Two of these stand between a wafer robot's base and top plates, 571 mm apart, and each carries a vertical guide rail. Sizes are in mm, with heights from the base plate and x, y from the turning axis. The second one stands turned half round.
- Plates: M8 screws at x 121.5, y ±35; 5 mm dowels at y 47 below, pressed into the base plate, and −47 above, pressed into this part; each reaches 10 into it.
- Rail: 15 wide, 560 long, back at x 114.5; nine M4 screws 60 apart, centred at height 286.
- Shells, at x 129.5: M3 at y ±10, heights 8, 196, 384.
- Inside, M3, used on one side only: sensors at y −45.5, heights 110.5 ± 8 and 481.5 ± 8; clips at y −44.5, heights 156, 296, 436; tie at y −45.5, height 61.
- In a jam: 1,050 N of pull, 860 N along y per guide block.
- The blocks run 3 above the rail's back.
- Save weight.
- 600 a year.

One piece serves both sides. Turned half round, its holes fall where the second upright needs them, and the sensor threads simply stay empty there.

It is a 6061-T6 bar, 104 × 16 mm and 571 mm long. The rail lies in a groove 15.1 mm wide and 1 mm deep, which sets its line. Groove and both ends are milled in one set-up, so that the rail stands square to the plates. The bar's face is 1 mm above the rail's back, and the guide blocks clear it by 2 mm.

Six windows of 150 × 22 mm take out about 307 cm³, or 0.83 kg. They leave a 34 mm strip behind the rail for its screws and the shells', and 13 mm strips at the edges for sensors and clips. Each end stays solid for 38.5 mm, round M8 threads 20 mm deep.

In a jam the middle strip bends with 860 × 75 / (15 × 34² / 6) = 22 MPa at most.

CAD program (CadQuery, mm):

```python
"""Upright."""

import cadquery as cq

LIFT_STROKE, LIFT_RAISED = 340, 40  # the lift is drawn 40 above its lowest working place
OVERTRAVEL = 5  # from each end of that stroke to the buffers, with the limit sensors half way
PRESS, SLIP = 0.02, 0.02  # pins' holes are reamed so much under and over
BODY_H = 605
BASE_T = 14
TOP_T = 20
TOP_Z = BODY_H - TOP_T
FRAME_H = TOP_Z - BASE_T
UPRIGHT_W, UPRIGHT_T, UPRIGHT_SCREW_Y, DOWEL_Y = 104, 16, 35, -47
WINDOW_Y, WINDOW_W, WINDOW_L, WINDOW_PITCH = 28, 22, 150, 172
SHELL_SCREW_Y = 10
SHELL_SCREW_Z = (22, 210, 398, 590)
LEAD_CLIPS_Z, UPRIGHT_TIE_Z = {"upright low": 170, "upright middle": 310, "upright high": 450}, 75
RAIL_W = 15
RAIL_Z = 300
RAIL_PITCH = 60
RAIL_SEAT = 1
RAIL_PLAY = 0.1
SENSOR_Y = -45.5
SENSOR_HOLES = 16
DOG_Z = 180
DOG_L = 26
LIFT_RANGE = (-LIFT_RAISED - OVERTRAVEL, LIFT_STROKE - LIFT_RAISED + OVERTRAVEL)
CLIP_SIZE = (9, 15, 6)


def drill(plane, origin, points, d, depth):
    """Holes to cut at each point, along the plane's normal; a tapped one has its thread's size."""
    return cq.Workplane(plane, origin=origin).pushPoints(points).circle(d / 2).extrude(depth)


SIDES = (-1, 1)
RAIL_HOLES = [k * RAIL_PITCH for k in range(-4, 5)]
LIMIT_Z = [DOG_Z + end + s * (DOG_L - OVERTRAVEL) / 2 for s, end in zip(SIDES, LIFT_RANGE)]  # a sensor opens as the edge of the dog, a steel bar on the lift's carriage, reaches its middle
SENSOR_SCREWS = [s * SENSOR_HOLES / 2 for s in SIDES]
SENSOR_CLIPS = [(CLIP_SIZE[1] / 2 - UPRIGHT_W / 2, z) for z in LEAD_CLIPS_Z.values()]


def make_upright():
    """Carries one rail in a machined seat, and the seam of the shells.

    z = 0 is the base plate's top; x = 0 is the middle of the bar, 121.5 from the turning axis, and the rail's side faces -x.
    The heights among the sizes above count from the base plate's underside, BASE_T lower.
    """
    inner = -UPRIGHT_T / 2
    top = (0, 0, FRAME_H)
    bottom = (0, 0, 0)
    seat = (
        cq.Workplane("XY", origin=(inner, 0, 0))
        .box(RAIL_SEAT, RAIL_W + RAIL_PLAY, FRAME_H, centered=(False, True, False))
    )
    windows = (
        cq.Workplane("YZ", origin=(0, 0, FRAME_H / 2))
        .rarray(2 * WINDOW_Y, WINDOW_PITCH, 2, 3)
        .slot2D(WINDOW_L, WINDOW_W, 90)
        .extrude(UPRIGHT_T, both=True)
    )
    end_screws = [(0, s * UPRIGHT_SCREW_Y) for s in SIDES]
    rail_screws = [(0, RAIL_Z + z) for z in RAIL_HOLES]
    sensor_screws = [(SENSOR_Y, z + dz) for z in LIMIT_Z for dz in SENSOR_SCREWS]
    shell_screws = [(s * SHELL_SCREW_Y, z) for s in SIDES for z in SHELL_SCREW_Z if z < TOP_Z]
    return (
        cq.Workplane("XY")
        .box(UPRIGHT_T, UPRIGHT_W, FRAME_H, centered=(True, True, False))
        .cut(seat)
        .cut(windows)
        .cut(drill("XY", top, end_screws, 8, -20))
        .cut(drill("XY", bottom, end_screws, 8, 20))
        .cut(drill("XY", top, [(0, DOWEL_Y)], 5 - PRESS, -11))
        .cut(drill("XY", bottom, [(0, -DOWEL_Y)], 5 + SLIP, 11))
        .cut(drill("YZ", (inner + RAIL_SEAT, 0, -BASE_T), rail_screws, 4, 11))
        .cut(drill("YZ", (inner, 0, -BASE_T), sensor_screws + SENSOR_CLIPS + [(SENSOR_Y, UPRIGHT_TIE_Z)], 3, 8))
        .cut(drill("YZ", (-inner, 0, -BASE_T), shell_screws, 3, -9))
    )


result = make_upright()
```
